Catches the coarse litter that a scrubbing roller throws back in a floor cleaning robot. Cleaners empty it by hand, with the rollers in place.

Datum: on the chamber's centre line, where its rear wall meets its floor lip; x left, y rear, z up.

- Floor lip: y −29 to 0 at z 0. It has drain slots of 10 × 14 mm at y −17, every 40 mm from x −160 to 160, and a 7 mm hole at (180, −17).
- Rear roller: 75 mm in diameter, axis at y −75, z 20, about 400 mm long.
- Ceiling at z 64; right end wall at x −202.
- The left end is open and the box leaves that way. A door closes at x 259.
- Water must drain; a mesh welded to the floor inside will hold back grit.
- It must not creep out while driving.
- Wet, with detergent. 3,000 a year.

The space behind the roller is long and narrow, so the box is a trough: about 399 mm long, 33 mm wide and 61 mm high. PP stands detergent and lets the mesh be heat-welded on. Walls and floor are 2 mm, and the sides taper for the mould.

The front wall has a window 380 mm wide above z 47. Litter flies in over that lip, and 45 mm of depth below it holds about half a litre. The front wall clears the bristles by about 3 mm.

Nine pairs of slots, 2.5 × 14 mm, lie over the chamber's drain slots. A pip 1.5 mm high drops into the 7 mm hole and stops the box from creeping out. With 3 mm free under the ceiling, the box can be lifted off the pip and drawn left by a thin upright tab, which ends well inside the door.

CAD program (build123d, mm):

```python
"""Trash box. For coarse litter. It is lifted off its pip and drawn out by its tab, while the rollers stay in.

The brief's datum lies at (0, -77, 31) here; the axes point the same way.
"""

import math
from build123d import *

UP = Vector(0, 0, 1)
DOWN = Vector(0, 0, -1)
LEFT = Vector(1, 0, 0)
REAR = Vector(0, 1, 0)
CUT = Mode.SUBTRACT
HOOD_X = 202
HOOD_REAR = -74
HOOD_FLOOR = 31
TRASH_TOP = 92
TRASH_LIP = 78
TRASH_DRAINS = range(-160, 161, 40)
TRASH_PIP = 180


def rect(u0, u1, v0, v1, r=0):
    return [(u0, v0, r), (u1, v0, r), (u1, v1, r), (u0, v1, r)]


def oblong(w, h, r=0, u=0, v=0):
    return rect(u - w / 2, u + w / 2, v - h / 2, v + h / 2, r)


def both(half):
    """A symmetric outline from its half at positive u."""
    return half + [(-p[0], *p[1:]) for p in half[::-1]]


def spot(axis, at, u, v):
    """A point of a sketch across "x" (y, z), "y" (x, z) or "z" (x, y), or on a plane."""
    if isinstance(axis, Plane):
        return axis.from_local_coords((u, v, at))
    return Vector({"x": (at, u, v), "y": (u, at, v), "z": (u, v, at)}[axis])


def face_of(axis, at, runs):
    """The face inside a chain of corners, each one point or the three of an arc, looking along the axis."""
    runs = [[spot(axis, at, p.X, p.Y) for p in run] for run in runs]
    edges = []
    for run, after in zip(runs, runs[1:] + runs[:1]):
        edges += [Edge.make_three_point_arc(*run)] if len(run) == 3 else []
        edges += [Edge.make_line(run[-1], after[0])] if (run[-1] - after[0]).length > 1e-6 else []
    face = Face(Wire(edges))
    return face if face.normal_at().dot(spot(axis, 1, 0, 0) - spot(axis, 0, 0, 0)) > 0 else -face


def sketch(axis, at, corners, grow=0):
    """A polygon of corners (u, v) or (u, v, radius), offset outward by grow."""
    if sum(a[0] * b[1] - b[0] * a[1] for a, b in zip(corners, corners[1:] + corners[:1])) < 0:
        corners = corners[::-1]
    points, runs = [Vector(c[0], c[1]) for c in corners], []
    for k, corner in enumerate(corners):
        a, b = (points[k] - points[k - 1]).normalized(), (points[(k + 1) % len(points)] - points[k]).normalized()
        turn = math.atan2(a.cross(b).Z, a.dot(b))
        tip = points[k] + (a + b).cross(UP) * (grow / (1 + a.dot(b)))
        if len(corner) < 3 or not corner[2]:
            runs.append([tip])
            continue
        r = max(corner[2] + grow * math.copysign(1, turn), 0.3)
        back = r * math.tan(abs(turn) / 2)
        runs.append([tip - a * back, tip + (b - a).normalized() * (r / math.cos(turn / 2) - r), tip + b * back])
    return face_of(axis, at, runs)


def prism(axis, corners, start, end, grow=0, grown=None):
    """An extrusion between two stations; with grown, it is drafted from one offset to the other."""
    if grown is None:
        return Solid.extrude(sketch(axis, start, corners, grow), spot(axis, end, 0, 0) - spot(axis, start, 0, 0))
    return Solid.make_loft([sketch(axis, start, corners, grow).outer_wire(), sketch(axis, end, corners, grown).outer_wire()], ruled=True)


def at(point, way=UP, across=None):
    """The place whose z points along way."""
    way = Vector(way).normalized()
    return Plane(Vector(point), across or (REAR if abs(way.X) > 0.9 else LEFT - way * way.X), way).location


def rod(point, way, d, length, end=None):
    plane = Plane(at(point, way))
    return Solid.make_cylinder(d / 2, length, plane) if end is None else Solid.make_cone(d / 2, end / 2, length, plane)


TRASH_PLAN, TRASH_Y = rect(-198, HOOD_X + 2, HOOD_REAR - 39, HOOD_REAR - 3, 5), HOOD_REAR - 20


def trash_window():
    """The rear roller throws litter over its lip."""
    return prism("y", both([(190, TRASH_LIP, 4), (191.5, TRASH_TOP + 5)]), HOOD_REAR - 45, HOOD_REAR - 30)


with BuildPart() as box:
    add(prism("z", TRASH_PLAN, HOOD_FLOOR, TRASH_TOP, -2.3, -1.2))
    add(prism("z", rect(HOOD_X - 1, HOOD_X + 24, TRASH_Y - 1, TRASH_Y + 1, 0.6), TRASH_TOP - 36, TRASH_TOP, -0.25, 0.25))
    add(rod((TRASH_PIP, TRASH_Y, HOOD_FLOOR), DOWN, 5, 1.5, 4.6))
    add(prism("z", TRASH_PLAN, HOOD_FLOOR + 2, TRASH_TOP + 1, -4.3, -3.2), mode=CUT)
    add(trash_window(), mode=CUT)
    add([prism("z", oblong(2.5, 14, 1, x + k, TRASH_Y), HOOD_FLOOR, HOOD_FLOOR + 2) for x in TRASH_DRAINS for k in (-2.5, 2.5)], mode=CUT)  # water runs out, ahead of the squeegee

result = box.part
```
